Eight spring wires in an RJ45 jack need a firm root between the plug and an upright circuit board. Sizes in mm from the jack's front face, y back, z up from its axis.

- Wires: diameter 0.45, pushed in from the front. Tails at (x, z): (−3.57, 5.3), (−2.55, 3.5), (−1.53, 4.4), (−0.51, 5.3), (0.51, 3.5), (1.53, 4.4), (2.55, 5.3), (3.57, 3.5).
- A plug lifts each wire with up to 1.5 N at y 6.3; the solder joints mustn't carry that moment.
- Free tips end at y 10.6, z 1.07, pitch 1.02, and need a rest and side guidance.
- Housing: room 12.3 wide, z ±6.9, behind y 11.2. Ahead of it, ledges at z 3.7 run beside an 8.9 wide gap. The plug's nose needs the room up to y 10.1.
- Board front at y 13.7; its joints are soldered from behind and must vent. The tails of eight cable forks, 0.35 thick, stand 0.7 out of this front at x ±5.1, z ±1.5 and ±4.5, and need their room.
- V-0; 1,000,000 a year.

Each wire brings 1.5 × 5.05 = 7.6 N·mm, beside fresh solder, so I choose PBT-GF30 V0 for stiffness and heat. It is moulded in two plates, with pins for the holes.

A plate 1.1 thick and a bar behind it give holes 2.3 long. They are 0.44 square: the round 0.45 wire beds into four flats instead of bursting the bar. Funnels 0.15 deep lead the tails in. The bar stops 0.2 short of the board so that solder gas escapes; two feet reach the board and back the holder.

All eight wires together turn the holder with about 61 N·mm. Two rails, 5.7 long, run between the housing's ledges and ceiling and resist this with about 11 N at their ends.

In front, a comb takes the free tips in grooves 0.57 wide. Its teeth are 0.45 thick and 1.1 long, short enough to fill.

The model, in FreeCAD:

```python
"""Contact holder."""

from math import radians, tan

import FreeCAD as App
import Part
from FreeCAD import Vector

DRAFT = 0.5
FIT = 0.1
PLAY = 0.2
HOUSING_L = 13.7
ROOM_W, ROOM_H, ROOM_Y = 12.3, 13.8, 11.2  # seat of the contact holder
LOFT_Z = 3.7
WIRE_D = 0.45
PITCH = 1.02
WAYS = 8
KNEE_Y = 5.9
DROOP = 1
KNEE_Z = 1.15
TIP_Y = 10.6
ROWS = {"low": (1.1, 3.3, PITCH, 3.5), "high": (1.1, 4.1, -PITCH, 5.3), "middle": (1.5, 3.7, 0, 4.4)}
TIP_Z = KNEE_Z - (TIP_Y - KNEE_Y) * tan(radians(DROOP))
CONTACTS = [((i - (WAYS - 1) / 2) * PITCH, list(ROWS)[i % 3]) for i in range(WAYS)]
TAILS = [(x + ROWS[row][2], ROWS[row][3]) for x, row in CONTACTS]
HOLE_Z, HOLE_H, HOLES = -0.95, 0.9, ((-3.0, 0.8), (0, 2.6), (3.0, 0.8))
HOLDER_T, HOLDER_LOW = 1.1, -3.5
BAR_W, BAR_LOW = 9.0, 2.5  # the bar that the contacts are pressed into, and which bears their bending
GRIP, FUNNEL = 0.44, 0.15  # its holes are square: the round wire beds into four flats, and doesn't burst the bar
RAIL_X, RAIL_Y = 5.3, 5.5
COMB_W, COMB_Y, COMB_LOW, COMB_TOP, GROOVE_W = 8.7, 10.1, 0, 2.9, 0.57
FOOT_W, FOOT_H = 7.6, 1.0


def block(x, width, y1, y2, z1, z2):
    """Box centred on x, from y1 to y2 and from z1 to z2."""
    return Part.makeBox(width, y2 - y1, z2 - z1, Vector(x - width / 2, y1, z1))


back, top = ROOM_Y + HOLDER_T, ROOM_H / 2 - FIT / 2
holder = block(0, ROOM_W - 2 * FIT, ROOM_Y, back, HOLDER_LOW, top)

# rails between the housing's ledges and its ceiling
rail_low = LOFT_Z + FIT
inset = (ROOM_Y - RAIL_Y) * tan(radians(DRAFT))
rails = []
for x in (-RAIL_X, RAIL_X):
    left, right = x - HOLDER_T / 2, x + HOLDER_T / 2
    rails.append(
        Part.makeWedge(
            left + inset, RAIL_Y, rail_low + inset, rail_low, left,
            right - inset, ROOM_Y, top - inset, top, right,
        )
    )

# the bar stands off the board, so that the solder can vent
bar = block(0, BAR_W, back, HOUSING_L - PLAY, BAR_LOW, top)

# feet that back it against the board
feet = [block(0, FOOT_W, back, HOUSING_L, z, z + FOOT_H) for z in (HOLDER_LOW, top - FOOT_H)]

# the comb, on whose floor the free tips rest
comb = block(0, COMB_W, COMB_Y, ROOM_Y, COMB_LOW, COMB_TOP)
groove_low = TIP_Z - WIRE_D / 2
grooves = [block(x, GROOVE_W, COMB_Y, ROOM_Y, groove_low, groove_low + COMB_TOP) for x, _ in CONTACTS]
holder = holder.multiFuse(rails + [bar] + feet + [comb.cut(grooves)]).removeSplitter()

holes = [block(x, width, ROOM_Y, back, HOLE_Z - HOLE_H / 2, HOLE_Z + HOLE_H / 2) for x, width in HOLES]

grips = [block(x, GRIP, ROOM_Y, HOUSING_L, z - GRIP / 2, z + GRIP / 2) for x, z in TAILS]
narrow, wide = GRIP / 2, GRIP / 2 + FUNNEL
funnels = [
    Part.makeWedge(
        x - wide, ROOM_Y, z - wide, z - narrow, x - narrow,
        x + wide, ROOM_Y + FUNNEL, z + wide, z + narrow, x + narrow,
    )
    for x, z in TAILS
]

result = holder.cut(holes).cut(grips).cut(funnels).removeSplitter()
Part.show(result)
```
